Two successive stages of a toy's gearbox use the same double gear: a large one that is driven and a small one that drives the next stage. With two gearboxes per toy, 80,000 are needed a year.

Heights count from the gear's lower face.
- It turns freely on a fixed steel pin, 1.5 mm across.
- Each stage reduces 29 to 9, at 9.5 mm between centres, module 0.5, pressure angle 20 degrees.
- The driving gear has 9 thickened teeth with a 5.6 mm tip circle, and covers heights 0 to 1.8.
- The driven wheel has 29 thinned teeth, 1.8 mm wide, and lies somewhere between 2.2 and 4.1.
- Supports above and below leave 4.6 mm of length. The lower one is 3.3 mm across; outside it, other parts pass 0.3 mm beneath.
- Worst torque is 9.5 mN m, when a child holds the wheel. Top speed is 3,400 rpm.
- Greased and enclosed.

The ratio and the neighbours ask for 29 teeth below and 9 above. Moulded as one piece in acetal, the two can't slip on each other, and the gear needs no bush on its steel pin.

The large gear is 1.8 mm wide with a 15.4 mm tip circle. The small one runs on to 4.4 mm, which covers the driven wheel in both positions and leaves 0.2 mm of end play.

The small gear carries the load: 9.5/2.25 = 4.2 N on a tooth whose root is 0.75 mm thick. That gives 6 × 4.2 × 0.79/(1.8 × 0.75²), about 20 MPa, well within acetal's strength. Its roots are fully rounded.

The bore is 1.6 mm, free on the pin. Injection moulding leaves a gate scar, and only 0.3 mm is free beneath. The gate therefore lies in a pocket 0.6 mm deep, 4.2 mm from the axis and clear of the supporting face.

The model, in CadQuery:

```python
"""Cluster gear."""

from math import acos, cos, degrees, pi, radians, sin, tan
import cadquery as cq

SCAR_ROOM, SCAR_W = 0.6, 2.4  # a pocket or groove for a gate's scar, where two pieces lie close
PIN_BORE = 1.6
MODULE, PRESSURE, SHIFT, BACKLASH = 0.5, 20, 0.3, 0.04
PINION_TEETH, WHEEL_TEETH = 9, 29
TOOTH = {PINION_TEETH: (1.1, 1.1), WHEEL_TEETH: (0.9, 1.4)}  # addendum and dedendum in modules: a contact ratio of 1.24, and 1.2 with all play taken up
WHEEL_FACE = 1.8
CLUSTER_L = 4.4
CLUSTER_GATE_R = 4.2


def polar(r, angle):
    return r * cos(radians(angle)), r * sin(radians(angle))


def gear_outline(teeth):
    """Involute teeth with fully rounded roots, one of them on +x. A pinion's teeth are thickened by as much as a wheel's are thinned."""
    shift, (addendum, dedendum) = SHIFT if teeth == PINION_TEETH else -SHIFT, TOOTH[teeth]
    pitch, angle = MODULE * teeth / 2, radians(PRESSURE)
    base, root, tip = pitch * cos(angle), pitch - MODULE * dedendum, pitch + MODULE * addendum
    flank = 0.55 * base + 0.45 * tip
    involute = lambda a: tan(a) - a
    half = lambda r: degrees((MODULE * (pi / 2 + 2 * shift * tan(angle)) - BACKLASH) / (2 * pitch) + involute(angle) - involute(acos(min(base / r, 1))))
    outline = cq.Workplane("XY").moveTo(*polar(base, -half(base)))
    for k in range(teeth):
        a = 360 * k / teeth
        outline = (
            outline
            .threePointArc(polar(flank, a - half(flank)), polar(tip, a - half(tip)))
            .threePointArc(polar(tip, a), polar(tip, a + half(tip)))
            .threePointArc(polar(flank, a + half(flank)), polar(base, a + half(base)))
            .threePointArc(polar(root, a + 180 / teeth), polar(base, a + 360 / teeth - half(base)))
        )
    return outline.close()


length = CLUSTER_L

gear = gear_outline(WHEEL_TEETH).extrude(WHEEL_FACE).union(gear_outline(PINION_TEETH).extrude(length))

# pin bore with a lead-in at its mouth
gear = gear.faces("<Z").workplane(origin=(0, 0, 0)).cskHole(PIN_BORE, PIN_BORE + 2 * 0.3, 90)

# pocket for the gate's scar
scar = cq.Workplane("XY").center(CLUSTER_GATE_R, 0).circle(SCAR_W / 2).extrude(SCAR_ROOM, taper=10)

result = gear.cut(scar)
```
